A walking robot's leg rides on crank arms. This one joins a drive hub to a leg pin; eight a year.

Heights are from the hub's outer face.
- Hub: 32 mm across, four M4 threads on a 16 mm square, 8 mm deep. A 6 mm shaft end stands 4 mm out at its centre.
- Pin: stainless, 6 mm, parallel to the shaft and 20 mm from it. Its hexagon head, 8 across flats and 2.5 thick, faces the hub; its seat is at 2.7.
- A 12 mm washer on the pin must bear at 14.9; the leg sweeps past at 17.7.
- All four throws in a robot must agree closely, or the leg binds.
- Stall torque 1.5 N·m. A hard landing puts 440 N on the pin at height 22, across its axis.
- Weight is tight.

Agreement between throws matters most. The shaft's own end centres the arm in a 6.03 mm hole, and that hole and the pin's 5.97 mm seat are reamed in one jig. The four screws only clamp and drive.

PETG is printed to an outline of 16.3 mm radius round the hub and 9 mm round the pin. The body is 12.5 mm thick; a 12 mm boss carries the washer up to 14.9 mm, so only the boss comes near the leg. Screw heads sink into 4.6 mm counterbores.

The pin's head lies in a hexagon pocket that stops it turning. At 2.7 mm deep it keeps the head 0.2 mm below the face, which it must, as the hub overlaps it.

The weak spot is the pin seat. At 440 N, direct load and tilting give a peak of about 6 + 39 = 45 MPa over its 12.2 mm, close to what PETG bears. It needs a drop test.

The part in FreeCAD (millimetres):

```python
"""Lower crank."""

import math
import FreeCAD as App
import Part
from FreeCAD import Vector


def cos(angle):
    return math.cos(math.radians(angle))


CLEAR_M4 = 4.5
WASHER_M6 = (6.4, 12, 1.6)
LEAD_IN, SMALL_LEAD = 0.5, 0.3
PRINT_GAP = 0.2
PRESS = 0.03
SLIDE = 0.03  # a seat that only locates is so much over
THROW = 20
LOWER_CRANK_R = 16.3
CRANK_TIP_R = 9
CRANK_OUT = 109
PIN_BOSS_D = 12
THRUST_X = 113  # the face of the washer that a leg's bush runs against
PIN_D, PIN_HEAD, PIN_SEAT = 6, (8, 2.5), 99.2  # a seat pressed into the crank; its hexagon head, and where that bears
HUB_X = 88.5
HUB_T = 8
HUB_PCD = 16 / cos(45)
CRANK_CBORE = (7.4, 4.6)
SHAFT_D = 6


def polar(radius, angle, u=0, v=0):
    a = math.radians(angle)
    return Vector(u + radius * math.cos(a), v + radius * math.sin(a), 0)


def lobes(*circles):
    """The outline round circles (u, v, r), listed anticlockwise: their arcs, and the tangents between them."""
    touch = []
    for (u0, v0, r0), (u1, v1, r1) in zip(circles, circles[1:] + circles[:1]):
        touch.append(math.degrees(math.atan2(v1 - v0, u1 - u0) - math.acos((r0 - r1) / math.hypot(u1 - u0, v1 - v0))))
    arcs = []
    for k, (u, v, r) in enumerate(circles):
        start, sweep = touch[k - 1], (touch[k] - touch[k - 1]) % 360
        arcs.append([polar(r, start + sweep * t, u, v) for t in (0, 0.5, 1)])
    edges = []
    for before, after in zip(arcs, arcs[1:] + arcs[:1]):
        edges.append(Part.Arc(*before).toShape())
        edges.append(Part.LineSegment(before[2], after[0]).toShape())
    return Part.Face(Part.Wire(edges))


def edges_at(part, z):
    return [e for e in part.Edges if abs(e.CenterOfMass.z - z) < 0.01]


def mouths(part, d, z):
    """The round edges of diameter d at height z."""
    return [e for e in edges_at(part, z) if isinstance(e.Curve, Part.Circle) and abs(2 * e.Curve.Radius - d) < 0.01]


def crank_blank(radius, inner, edge, boss_top):
    """From its inner face; the pin's head lies in a hexagon, which keeps it from turning."""
    seat = PIN_SEAT - inner
    thick = CRANK_OUT - inner
    height = boss_top - inner
    pin = Vector(THROW, 0, 0)
    blank = lobes((0, 0, radius), (THROW, 0, CRANK_TIP_R)).extrude(Vector(0, 0, thick))
    blank = blank.makeFillet(edge, edges_at(blank, thick))
    blank = blank.makeChamfer(LEAD_IN, edges_at(blank, 0))
    blank = blank.fuse(Part.makeCylinder(PIN_BOSS_D / 2, height, pin)).removeSplitter()
    blank = blank.cut(Part.makeCylinder((PIN_D - PRESS) / 2, height + 2, pin - Vector(0, 0, 1)))
    corner_r = (PIN_HEAD[0] + PRINT_GAP) / 2 / cos(30)
    hexagon = Part.makePolygon([polar(corner_r, 60 * (k % 6), THROW) for k in range(7)])
    blank = blank.cut(Part.Face(hexagon).extrude(Vector(0, 0, seat)))
    return blank.makeChamfer(SMALL_LEAD, mouths(blank, PIN_D - PRESS, seat))


inner = HUB_X + HUB_T
top = CRANK_OUT - inner
crank = crank_blank(LOWER_CRANK_R, inner, LEAD_IN, THRUST_X - WASHER_M6[2])
# on the shaft's end: it and the pin's seat set the throw
crank = crank.cut(Part.makeCylinder((SHAFT_D + SLIDE) / 2, top + 2, Vector(0, 0, -1)))
crank = crank.makeChamfer(SMALL_LEAD, mouths(crank, SHAFT_D + SLIDE, 0))
for angle in (45, 135, 225, 315):
    p = polar(HUB_PCD / 2, angle)
    crank = crank.cut(Part.makeCylinder(CLEAR_M4 / 2, top + 2, p - Vector(0, 0, 1)))
    crank = crank.cut(Part.makeCylinder(CRANK_CBORE[0] / 2, CRANK_CBORE[1] + 1, p + Vector(0, 0, top - CRANK_CBORE[1])))

result = crank
Part.show(result)
```
